- Turning output of a robot elbow joint: it joins the gear's flexible cup to the next arm link. Depths run back from the link's seat face.
- Link: 8 mm pilot bore, four M2.5 on a 14.5 mm circle at 45°, reaching 5 mm deep; 2.5 mm dowel on 13 mm at 0°.
- Crossed roller bearing 20 x 36 x 8, inner ring from depth 4 to 12, with a 0.2 mm shim ahead of it.
- An O-ring of 23 mm bore, held in the fixed cover, rubs on this part ahead of the bearing.
- Gear cup: 7 mm bore from depth 13 to 15.5, three M3 on 13 mm at 90°, 180° and 270°, same dowel. A 1 mm clamping disc lies between cup and bearing.
- A 5 mm cable tube is bonded through the middle.
- 8 N m peak torque, 31 N m tilting.
- 4,000 a year; greased inside.

A seal runs on this part and small screws pull hard in it, so it is stainless; 303 cuts and taps cleanly. It is turned from bar in two set-ups, then drilled and tapped.

From the front there is a 7.98 mm pilot 1.5 mm long, a 23 mm flange as the O-ring's track, a 19.98 mm bearing seat and a 6.98 mm spigot for the gear cup. The flange is 3.8 mm thick. With the shim chosen to suit, the inner ring stands 0.02 mm proud of the hub's end, so the disc clamps the ring.

Three M3 screws of class 12.9 hold the cup. At about 3.8 kN each and a friction of 0.15 they grip 3 x 3.8 x 0.15 x 6.5 = 11 N m, above the 8 N m peak, with the dowel as a second path. Under 31 N m the worst link screw pulls about 0.9 kN, reckoned about the flange's edge.

All holes run right through. The two patterns are turned 45° apart, which leaves 2.5 mm of metal between them.

The part in CadQuery (millimetres):

```python
"""Medium output hub."""

import math
import cadquery as cq

# output bearing
cross_bore, cross_w, cross_z, hub_d = 20, 8, 4, 23
# output face
pilot, link_circle, link_screw, link_count, dowel = 8, 14.5, 2.5, 4, 2.5
# flexspline
disc_t, flex_pilot, flex_circle, flex_screw, boss_t = 1, 7, 13, 3, 2.5
SLIP = 0.02  # the clearance of a pilot, a dowel, or a bonded bearing ring
BOND = 0.04  # the clearance of other bonded seats
EDGE = 0.3  # lead-in chamfer
PILOT_L = 1.5
SHIM = 0.2
TUBE_D = 5
cross_end = cross_z + cross_w
flex_z = cross_end + disc_t
flex_end = flex_z + boss_t


def circle_of(d, count, start=0):
    """Places on a bolt circle."""
    return [(d / 2 * math.cos(a), d / 2 * math.sin(a)) for a in (math.radians(start + 360 * k / count) for k in range(count))]


link_places = circle_of(link_circle, link_count, 180 / link_count)
dowel_place = circle_of(flex_circle, link_count)[:1]
flex_places = circle_of(flex_circle, link_count)[1:]


def turned(*corners):
    """A turned piece from the corners of its half section, (diameter, z) or (diameter, z, chamfer)."""
    points = []
    for k, (d, z, *edge) in enumerate(corners):
        here = cq.Vector(d / 2, z)
        sides = [cq.Vector(c[0] / 2, c[1]) for c in (corners[k - 1], corners[(k + 1) % len(corners)])]
        points += [here + (side - here).normalized() * edge[0] for side in sides] if edge else [here]
    return cq.Workplane("XZ").polyline(points).close().revolve(360, (0, 0, 0), (0, 1, 0))


def holes(places, d):
    """Cutters for through holes along z."""
    return cq.Workplane("XY").pushPoints(places).circle(d / 2).extrude(100, both=True)


bore, shoulder, rear = TUBE_D + BOND, cross_z - SHIM, flex_pilot - SLIP
hub = (
    turned((bore, -PILOT_L, EDGE), (pilot - SLIP, -PILOT_L, EDGE), (pilot - SLIP, 0), (hub_d, 0, EDGE), (hub_d, shoulder),
           (cross_bore - SLIP, shoulder), (cross_bore - SLIP, cross_end, EDGE), (rear, cross_end), (rear, flex_end, EDGE),
           (bore, flex_end, EDGE))
    .cut(holes(link_places, link_screw))
    .cut(holes(flex_places, flex_screw))
    .cut(holes(dowel_place, dowel))
)

result = hub
```
